Two joints of a robot arm turn between cheeks, with a reducer on one side and, on the other, this fixed hollow pin, which carries a sealed 70 × 90 × 10 mm ball bearing and lets the cable harness through. From the joint's axis and the cheek's outer seat (z = 0, outward positive), the cheek has a 90 mm H7 bore 9 to 9.5 mm deep and six M5 threads on a 99 mm circle, one of them on the x axis, and the pin reaches the seat through an opening 108.6 mm across; the moving link's face begins at z = −11.5, the bearing lies from −13.5 to −23.5, and it must come out through the cheek together with the pin. Count on 30 kN radially in a crash; a clip for the 19 mm harness needs an M5 thread on the outer face at (17, −35), the cables twist in the bore as the joint turns, and the need is 2,000 a year.

Everything is round and concentric, so I turn it from C45, drill it and grind the bearing seat, 0.02 mm over 70 for a light press fit.

The bore is what the cables want large. At 60 mm it leaves a 5 mm wall under the bearing. In a crash its weakest section, the grinding relief under the bearing's outer end, sees 2 × 30,000 N / 957 mm² = 63 MPa of shear, which C45 bears easily. Both ends of the bore have 1.5 mm chamfers, because cables rub there.

A flange 108 mm across and 5 mm thick takes the six screws. The 90 mm pilot ends at z = −9.5, which keeps it 2 mm from the moving link. From there a 74 mm step runs 4 mm to the bearing and touches only its inner ring. As the bearing is no larger than the cheek's bore, both come out together.

The clip's thread is 7.5 mm deep, into the solid metal of flange and pilot.

CAD program (OpenSCAD, mm):

```openscad
// Large journal.

$fn = 180;

LEAD_IN = 0.5;
LOOSE_FIT = 0.08;
PITCH = 0.8;  // M5
CLEARANCE = 5.5;  // M5

// A thin ball bearing on a hollow journal. The journal's flange seats on z = 0, and it points down.
d = 70;
od = 90;
width = 10;
pilot = 9.5;
bore = 60;
flange_d = 108;
flange = 5;
pcd = 99;

JOURNAL_SCREWS = 6;
JOURNAL_STEP = 4;
JOURNAL_END = 1;
CABLE_EDGE = 1.5;
JOURNAL_CLAMP_DROP = 35;
SEAT_PRESS = 0.02;  // the bearing seats are ground to m5
WHEEL_RELIEF = [1.5, 0.3];  // width, depth
CLIP_REACH = 7.5;
CLIP_SCREW = 5;
CLIP_SIZE = 19;  // for 13 lines; smaller than their tightest bundle

JOURNAL_CLAMP_AT = [CLIP_SIZE / 2 + CLIP_REACH, -JOURNAL_CLAMP_DROP];

bearing_top = -pilot - JOURNAL_STEP;
end = bearing_top - width - JOURNAL_END;
eps = 0.01;

// The outside from the small end to the flange, then the bore, as radius and z.
module journal_profile() {
    seat = (d + SEAT_PRESS) / 2;
    pilot_r = (od - LOOSE_FIT) / 2;
    wide = WHEEL_RELIEF[0];
    deep = WHEEL_RELIEF[1];
    polygon([
        [seat - LEAD_IN, end],
        [seat, end + LEAD_IN],
        [seat, bearing_top - wide],
        [seat - deep, bearing_top - wide],
        [seat - deep, bearing_top],
        [d / 2 + 2, bearing_top],
        [d / 2 + 2, -pilot],
        [pilot_r - LEAD_IN, -pilot],
        [pilot_r, LEAD_IN - pilot],
        [pilot_r, 0],
        [flange_d / 2, 0],
        [flange_d / 2, flange],
        [bore / 2 + CABLE_EDGE, flange],
        [bore / 2, flange - CABLE_EDGE],
        [bore / 2, end + CABLE_EDGE],
        [bore / 2 + CABLE_EDGE, end]
    ]);
}

// A blind tapped hole, down from z = 0, with its core drilled three pitches deeper.
module tap(d, depth, pitch) {
    translate([0, 0, -depth])
        cylinder(d = d, h = depth + eps);
    translate([0, 0, -depth - 3 * pitch])
        cylinder(d = d - pitch, h = depth + 3 * pitch + eps);
}

module journal_holes() {
    // screws
    for (k = [0 : JOURNAL_SCREWS - 1])
        rotate([0, 0, 360 * k / JOURNAL_SCREWS])
            translate([pcd / 2, 0, -eps])
                cylinder(d = CLEARANCE, h = flange + 2 * eps);

    // clamp screw
    translate([JOURNAL_CLAMP_AT[0], JOURNAL_CLAMP_AT[1], flange])
        tap(CLIP_SCREW, 1.5 * CLIP_SCREW, PITCH);
}

difference() {
    rotate_extrude() journal_profile();
    journal_holes();
}
```
